- Carries a spring brake behind a servo motor and links the motor's rear plate to the brake housing.
- Datum: front face and axis, angles seen from the rear. The brake housing's face is at 30 mm.
- Rear plate: spigot 49.97 x 2 mm; M4 threads at x and y ±23.57 mm.
- A sensor board, 36 mm across, and its plugs fill the first 12 mm.
- Brake: front plate 50.8 mm across, its face at 17 mm, with M3 threads 21.9 mm from the axis at 15, 135 and 255 degrees. A 21 mm hub reaches into it from the front.
- Brake housing: recess 55 x 2.3 mm; M3 screws at x ±25.3, y ±15.8 mm enter by 5.3 mm.
- Two wire looms pass the brake at 53 and 233 degrees, with plugs up to 6.85 x 8.3 mm, which is 10.8 mm across the corners.
- Brake torque: 1.3 Nm.
- Protective earth passes from the rear plate through this part to the brake housing, over bare spigots and seating faces.
- At most 70 mm square; 600 a year.

The piece is a square block with a web across it. The web is 5 mm thick, from 12 to 17 mm, and the brake's plate is screwed against its rear. A 50 mm recess in front fits the motor's spigot and houses the sensor board. Behind, a 51.2 mm pilot receives the brake plate and opens to 52 mm.

The looms decide the width. Two 14 mm channels, 28 mm from the axis, let finished plugs through. The brake's plate covers part of them, but the 9.6 mm left beside it passes the 6.85 x 8.3 mm plug. They start at 4 mm, where they open into the front recess. Their edge lies 29.4 mm from the centre line, so a 63.5 mm block keeps 2.4 mm of wall.

The channels also cut through two of the M4 positions. Two M4 screws on the other diagonal therefore hold the block, with their heads sunk 5.3 mm.

At 600 a year I mill it from 6061-T6 bar, front side first, and anodise it. Both end faces, the front recess and the rear spigot are masked and stay bare, because anodising insulates and would cut the earth to the brake housing. No casting tool has to be paid for.

CAD program (FreeCAD, mm):

```python
"""Brake adapter."""

import FreeCAD as App
import Part
from FreeCAD import Vector
from math import cos, radians, sin, tan

MOUNT_SQUARE = 47.14
FLANGE_T = 6.35
BODY_L = 52.05
PLATE_T = 5.6
ADAPTER_L = 30
BLOCK, BLOCK_R = 63.5, 1.2
EDGE, LEAD_IN, FIT = 0.5, 0.3, 0.03
PLATE_AT = FLANGE_T + BODY_L
ADAPTER_AT = PLATE_AT + PLATE_T
PITCH = {2: 0.4, 2.5: 0.45, 3: 0.5, 4: 0.7}
TAP_DRILL = {2: 1.6, 2.5: 2.05, 3: 2.5, 4: 3.3}
CLEARANCE = {2: 2.4, 2.5: 2.9, 3: 3.4, 4: 4.5}
COUNTERBORE_D = {3: 6, 4: 7.5}
BLOCK_SCREW_X, BLOCK_SCREW_Y, BLOCK_THREAD = 25.3, 15.8, 7
ADAPTER_SEAT = 5.3
REAR_SPIGOT_D = 50
BLOCK_SPIGOT_D = 55
SPIGOT_H = 2
BRAKE_SCREW_R = 21.9
SPACER_ANGLE = 75
BRAKE_ROOM = 52
BRAKE_PILOT = (51.2, 2)
WEB_AT = 76
WEB_T = 5
WEB_HOLE = 36
PHASE_ANGLE = 53
CHANNEL_D = 14
CHANNEL_R = 28
CHANNEL_AT = 68


def polar(r, angle):
    return r * cos(radians(angle)), r * sin(radians(angle))


def four(x, y):
    return [(x, y), (-x, y), (-x, -y), (x, -y)]


def opposite(r, angle):
    return [polar(r, angle), polar(r, angle + 180)]


def around(r, angle, count):
    return [polar(r, angle + 360 / count * k) for k in range(count)]


CORNERS = four(MOUNT_SQUARE / 2, MOUNT_SQUARE / 2)
DIAGONAL = CORNERS[1::2]
BLOCK_SCREWS = four(BLOCK_SCREW_X, BLOCK_SCREW_Y)
CHANNELS = opposite(CHANNEL_R, PHASE_ANGLE)
BRAKE_SCREWS = around(BRAKE_SCREW_R, SPACER_ANGLE + 60, 3)


def at_z(spots, z):
    return [Vector(x, y, z) for x, y in spots]


def revolved(outline):
    """The solid of the half section through (diameter, z) points, revolved about Z."""
    points = [Vector(d / 2, 0, z) for d, z in outline]
    half = Part.Face(Part.makePolygon(points + points[:1]))
    return half.revolve(Vector(0, 0, 0), Vector(0, 0, 1), 360)


def point_length(d, angle=118):
    return d / 2 / tan(radians(angle / 2))


def drill_depth(size, thread):
    return thread + 3 * PITCH[size]


def blind_hole(d, depth, size=None, thread=0):
    """A drilled hole down from z = 0 with the drill's point, and a thread of that size in its mouth."""
    mouth = [(size, 0), (size, -thread), (d, -thread)] if size else [(d, 0)]
    return revolved([(0, 0), *mouth, (d, -depth), (0, -depth - point_length(d))])


def tapped_hole(size, thread):
    return blind_hole(TAP_DRILL[size], drill_depth(size, thread), size, thread)


def spigot(d, root, tip):
    """A round step with a lead-in at its tip."""
    back = LEAD_IN if tip < root else -LEAD_IN
    return revolved([(0, root), (d, root), (d, tip + back), (d - 2 * LEAD_IN, tip), (0, tip)])


def recess(d, mouth, floor):
    """A bore with a lead-in at its mouth."""
    inward = LEAD_IN if floor > mouth else -LEAD_IN
    return revolved([(0, mouth), (d + 2 * LEAD_IN, mouth), (d, mouth + inward), (d, floor), (0, floor)])


def square_block(width, radius, length, front_edge, rear_edge):
    block = Part.makeBox(width, width, length, Vector(-width / 2, -width / 2, 0))
    upright = [e for e in block.Edges if abs(e.CenterOfMass.z - length / 2) < 0.01]
    block = block.makeFillet(radius, upright)
    for end, size in ((0, front_edge), (length, rear_edge)):
        if size:
            block = block.makeChamfer(size, [e for e in block.Edges if abs(e.CenterOfMass.z - end) < 0.01])
    return block


web, back = WEB_AT - ADAPTER_AT, ADAPTER_L + SPIGOT_H
pilot_d, pilot_h = BRAKE_PILOT

adapter = square_block(BLOCK, BLOCK_R, ADAPTER_L, EDGE, LEAD_IN)
adapter = adapter.fuse(spigot(BLOCK_SPIGOT_D - FIT, ADAPTER_L, back))
adapter = adapter.cut(recess(REAR_SPIGOT_D, 0, web))
adapter = adapter.cut(recess(BRAKE_ROOM, back, web + WEB_T + pilot_h))
adapter = adapter.cut(recess(pilot_d, web + WEB_T + pilot_h, web + WEB_T))
adapter = adapter.cut(Part.makeCylinder(WEB_HOLE / 2, back))
for spot in at_z(BRAKE_SCREWS, 0):
    adapter = adapter.cut(Part.makeCylinder(CLEARANCE[3] / 2, back, spot))
for spot in at_z(CHANNELS, back):
    adapter = adapter.cut(
        Part.makeCylinder(CHANNEL_D / 2, back - (CHANNEL_AT - ADAPTER_AT), spot, Vector(0, 0, -1))
    )
for spot in at_z(DIAGONAL, ADAPTER_L):
    adapter = adapter.cut(Part.makeCylinder(CLEARANCE[4] / 2, ADAPTER_L, spot, Vector(0, 0, -1)))
    adapter = adapter.cut(Part.makeCylinder(COUNTERBORE_D[4] / 2, ADAPTER_SEAT, spot, Vector(0, 0, -1)))
for spot in at_z(BLOCK_SCREWS, ADAPTER_L):
    adapter = adapter.cut(tapped_hole(3, BLOCK_THREAD).translated(spot))

result = adapter.removeSplitter()
Part.show(result)
```
